A stem cutter has two geared jaws, and this piece holds both pivots and hangs the cutter on its arm. Measure forward from the arm adapter's back face and sideways from the middle. The adapter supports the piece from below over the first 9 mm, with two M4 threads at ±23 mm and two 3 mm dowels at ±17 mm, all 4.5 mm forward. The pivots lie 62 mm forward at ±12 mm. At +12 a gearmotor hangs underneath: 22 mm pilot, M2.5 threads at +1 and +23 mm, 32 and 44 mm forward, body from -3 to +27 mm sideways. At -12 a 6 mm spindle runs in two flanged bearings, 6 x 13 x 5 mm, with 23 mm between their flanges. The gears pass up to 2.5 Nm at 12 mm radius. A lid 56 mm wide covers the top from 14 to 78 mm forward, held by M3 screws at ±22 mm, 20 mm forward. Splashes occur; ten a year.

The gears' centre distance and the pivots' parallelism decide how the blades meet. The base is therefore milled from one piece of 6061, and both pivots are bored in one set-up.

A plate 5 mm thick, as wide as the lid and 78 mm long to its front edge, is enough for motor, adapter and lid. It cannot hold two bearings 23 mm apart between flanges, so a boss of 17 x 20 mm drops 18 mm below it. One straight 13 mm bore runs through both, and the flanges stop the bearings at either end.

The gears push with 2.5 / 0.012 = 208 N along the pitch circle, or 222 N with their 20 degree pressure angle, 10.4 mm above the middle of the upper bearing. The long bore sets the bearings' middles 20.2 mm apart, so the upper one takes 222 x 30.6 / 20.2 = 336 N and the lower one 114 N the other way, which the small bearings can carry. The boss ends at -3.5 mm sideways, 0.5 mm clear of the gearmotor.

Dowel holes beside the M4 screws bring the head back to the same place after it has been set on the bench. Black anodising protects it.

The model, in OpenSCAD:

```openscad
// Head base. Both bearings of the idle jaw lie in one reamed bore.

$fn = 96;
eps = 0.01;

sides = [-1, 1];
clear_2_5 = 2.9;
clear_4 = 4.5;
tight = 0.02;
bearing_686 = [6, 8.2, 13, 5];  // bore, inner ring, outside, width

head_half = 28;
head_adapter = 9;
head_screws = 23;
head_dowels = 17;
head_length = 78;
head_deck = [16, 21];
head_boss = [17, 20, -2];
head_lid_screws = [22, 20];

gearmotor_screws = [for (x = [1, 23], y = [32, 44]) [x, y]];
gearmotor_boss = 22;

gear_module = 1;
gear_teeth = 24;
pivot_x = gear_module * gear_teeth / 2;
pivot_y = 62;

z0 = head_deck[0];
z1 = head_deck[1];
width = head_boss[0];
length = head_boss[1];
low = head_boss[2];

// Two screws from above and two dowels: the head is set on the bench, and lifts off its adapter whole.
screws = [for (side = sides) [side * head_screws, head_adapter / 2]];
dowels = [for (side = sides) [side * head_dowels, head_adapter / 2]];
lid_screws = [for (side = sides) [side * head_lid_screws[0], head_lid_screws[1]]];

// A box between the given heights, with upright corners of radius r.
module block(size, zs, r) {
    translate([0, 0, zs[0]])
        linear_extrude(zs[1] - zs[0])
            offset(r)
                square([size[0] - 2 * r, size[1] - 2 * r], center = true);
}

module holes(places, d, depth) {
    for (place = places)
        translate([place[0], place[1], z1 - depth - eps])
            cylinder(d = d, h = depth + 2 * eps);
}

module head_plan(r = 8) {
    hull() {
        translate([-head_half, 0])
            square([2 * head_half, head_length - r]);
        for (side = sides)
            translate([side * (head_half - r), head_length - r])
                circle(r);
    }
}

difference() {
    union() {
        translate([0, 0, z0])
            linear_extrude(z1 - z0)
                head_plan();
        translate([-pivot_x, pivot_y, 0])
            block([width, length], [low, z0 + eps], r = 4);
    }
    holes(screws, clear_4, z1 - z0);
    holes(dowels, 3 + tight, z1 - z0);
    holes(gearmotor_screws, clear_2_5, z1 - z0);
    holes([[pivot_x, pivot_y]], gearmotor_boss, z1 - z0);
    holes([[-pivot_x, pivot_y]], bearing_686[2], z1 - low);
    holes(lid_screws, 3, z1 - z0);
}
```
